A robot's head nods on a 10 mm shaft between two upright side plates, 40 mm apart. This is the plate on the angle sensor's side; 12 a year. The origin is the shaft axis, seen from outside, x to the right and y up.

It stands against a base block, 54 mm wide and 16 mm high, from y -110 to -94. The block has M4 threads at x ±9 and 4 mm dowels at x ±22.5, all at y -102. It is screwed down on a round flange of 54 mm, whose top is at y -110 and which reaches 7 mm out under this plate. The bearing is a flanged F6800, 10 x 19 x 5 mm, fitted from outside. A 32 mm motor passes through at y -44 and slides 3 mm up and down to tension a belt.

Two 6 mm stop pins span the gap at (-16.7, -17.7) and (20.9, -12.4). Each loads this plate with up to 505 N. They slide into the opposite plate, so this one must keep them. The sensor board stands on two M3 posts at x ±16, y 0. Neck covers screw to both side edges at y -76, x ±27.

Bearing, pins and dowels must agree in position, so I mill the plate from 6061-T6 and cut them all from one side. The other side is only faced, and its bore chamfered.

At 8 mm thick it has room for the bearing and for M3 threads in its edges. The bearing sits in an 18.99 mm seat, 4.5 mm deep. Its body is 4 mm deep, so the flange locates it and not the bottom. Behind it, a 14.5 mm bore keeps clear of the inner ring.

One dowel has a reamed 4 mm hole. The other has a slot of 5 x 4.02 mm, which only sets the angle, so the distance between the dowels need not match exactly. The lower edge lies at y -109.7, 0.3 mm over the flange, so that the dowels alone set the height. With the edge at y -110, a plate a few hundredths too long there strikes the flange before it reaches its dowels.

The motor opening is 33 mm wide and lengthened by 3 mm for the belt; 10.5 mm of metal stays on each side. The stop pins are pressed into 5.98 mm holes. At 505 N the bearing pressure is 505 / (6 x 8) = 11 MPa. Above the axis the outline tapers, as nothing is fixed there.

The part in build123d (millimetres):

```python
"""Sensor cheek."""

import math
from build123d import *

PITCH = {2.5: 0.45, 3: 0.5, 4: 0.7, 5: 0.8, 6: 1, 8: 1.25}  # ISO 261 coarse
TAP_DRILL = {2.5: 2.05, 3: 2.5, 4: 3.3, 5: 4.2, 6: 5, 8: 6.8}
CLEAR = {2.5: 2.9, 3: 3.4, 4: 4.5, 5: 5.5, 6: 6.6, 8: 9}  # ISO 273 medium
PRESS = 0.02
LEAD_IN = 0.5
X = Vector(1, 0, 0)
Z = Vector(0, 0, 1)
SIDES = (1, -1)


def ring(d, *angles):
    """Points on a pitch circle."""
    return [(d / 2 * math.cos(math.radians(a)), d / 2 * math.sin(math.radians(a))) for a in angles]


def both_halves(points):
    """An outline from its right half, given from the front or bottom on."""
    return [*points, *((-x, y) for x, y in reversed(points))]


HEM_Z = 750
PAN_TOP = 352
TILT_CENTRES = 44
MOTOR_D = 32
MOTOR_SLIDE = 3
MOTOR_SCREWS = ring(26, 45, 135, 225, 315)
TILT_Z = 1212
HEAD_LEAN = 8
NECK_SCREW_Z = -76
YOKE_Z = HEM_Z + PAN_TOP - TILT_Z
YOKE_T = 16
YOKE_DEPTH = 54
CHEEK_T = 8
CHEEK_SCREW_Y = 9
CHEEK_DOWEL_Y = 22.5
CHEEK_TOP = 17
TILT_RACE = 19
TILT_BEARING = 5
TILT_FLANGE = 1
TILT_SEAT = TILT_RACE - 0.01  # M7: the thin ring keeps its play, and its flange locates it
TILT_PIN = 4
STOP_PIN = 6
COIL_R = 11
COIL_WIRE = 2.4
STOP_OFF = COIL_R + (COIL_WIRE + STOP_PIN) / 2
TILT_STOPS = [((Rot(-HEAD_LEAN, 0, 0) * Pos(0, s * 19, -STOP_OFF)).position.Y, (Rot(-HEAD_LEAN, 0, 0) * Pos(0, s * 19, -STOP_OFF)).position.Z) for s in SIDES]
SENSOR_POST_Y = 16


def at(point, way=Z):
    """A place whose z axis points that way."""
    return Plane(origin=Vector(point), z_dir=way).location


def boss(d, points, way, length, mode=Mode.ADD):
    """Round bosses that rise from the points."""
    with Locations(*(at(p, way) for p in points)):
        Cylinder(d / 2, length, align=(Align.CENTER, Align.CENTER, Align.MIN), mode=mode)


def bore(d, points, way, depth):
    """Plain holes from the points."""
    boss(d, points, way, depth, Mode.SUBTRACT)


def tapped(m, points, way, depth):
    """Blind threads, each with its core hole three pitches deeper."""
    bore(m, points, way, depth)
    bore(TAP_DRILL[m], points, way, core_depth(m, depth))


def core_depth(m, depth):
    return depth + math.ceil(3 * PITCH[m])


def lead_in(d, point, way, size=LEAD_IN):
    """A chamfer on the mouth of a bore."""
    with Locations(at(point, way)):
        Cone(d / 2 + size, d / 2, size, align=(Align.CENTER, Align.CENTER, Align.MIN), mode=Mode.SUBTRACT)


def lifted(points, z):
    return [(x, y, z) for x, y in points]


def outline(points, radius=0, plane=Plane.XY, grow=0):
    """A polygon with rounded corners."""
    with BuildSketch(plane) as s:
        Polygon(*(points if sum(a[0] * b[1] - a[1] * b[0] for a, b in zip(points, [*points[1:], points[0]])) > 0 else points[::-1]), align=None)
        if radius:
            fillet(s.vertices(), radius)
        if grow:
            offset(amount=grow)
    return s.sketch


def motor_slots(pilot):
    """Slots along x in which a gearmotor slides to tension its belt."""
    with BuildSketch() as s:
        SlotCenterToCenter(MOTOR_SLIDE, pilot)
        if pilot < MOTOR_D:
            with Locations(*MOTOR_SCREWS):
                SlotCenterToCenter(MOTOR_SLIDE, CLEAR[3] + 0.1)
    return s.sketch


NECK_THREAD = 9
CHEEK_SCREWS, CHEEK_DOWELS = ([(s * y, YOKE_Z + YOKE_T / 2) for s in SIDES] for y in (CHEEK_SCREW_Y, CHEEK_DOWEL_Y))
CHEEK_GAP = 0.3  # over the flange under the block: the dowels alone set the height
CHEEK_EDGE = both_halves([(YOKE_DEPTH / 2, YOKE_Z + CHEEK_GAP), (YOKE_DEPTH / 2, 2), (12, CHEEK_TOP)])
SENSOR_POSTS, SENSOR_STOPS = [(s * SENSOR_POST_Y, 0) for s in SIDES], [(-y, z) for y, z in TILT_STOPS]
CHEEK_BORE = 14.5
CHEEK_SEAT = TILT_BEARING - TILT_FLANGE + 0.5
DOWEL_SLOT = (TILT_PIN + 1, TILT_PIN + 0.02)  # one dowel locates a cheek in a reamed hole; the other only clocks it, in this slot


def motor_recess():
    with BuildSketch() as s:
        with Locations(Location((0, -TILT_CENTRES), 90)):
            add(motor_slots(MOTOR_D + 1))
    return s.sketch


pilot = MOTOR_D + 1
stops = SENSOR_STOPS
stop_hole = STOP_PIN - PRESS
posts = SENSOR_POSTS
recess = 0

with BuildPart() as p:
    with BuildSketch():
        add(outline(CHEEK_EDGE, 3))
        with Locations(Location((0, -TILT_CENTRES), 90)):
            add(motor_slots(pilot), mode=Mode.SUBTRACT)
        with Locations(CHEEK_DOWELS[1]):
            SlotOverall(*DOWEL_SLOT, mode=Mode.SUBTRACT)
    extrude(amount=CHEEK_T)
    if recess:
        extrude(motor_recess(), recess, mode=Mode.SUBTRACT)
    bore(CHEEK_BORE, [(0, 0, 0)], Z, CHEEK_T)
    lead_in(CHEEK_BORE, (0, 0, 0), Z)
    bore(TILT_SEAT, [(0, 0, CHEEK_T)], -Z, CHEEK_SEAT)
    lead_in(TILT_SEAT, (0, 0, CHEEK_T), -Z)
    bore(CLEAR[4], lifted(CHEEK_SCREWS, 0), Z, CHEEK_T)
    bore(TILT_PIN, lifted(CHEEK_DOWELS[:1], 0), Z, CHEEK_T)
    bore(stop_hole, lifted(stops, 0), Z, CHEEK_T)
    if posts:
        bore(3, lifted(posts, 0), Z, CHEEK_T)
    for s in SIDES:
        tapped(3, [(s * YOKE_DEPTH / 2, NECK_SCREW_Z, CHEEK_T / 2)], X * -s, NECK_THREAD)

result = p.part
```
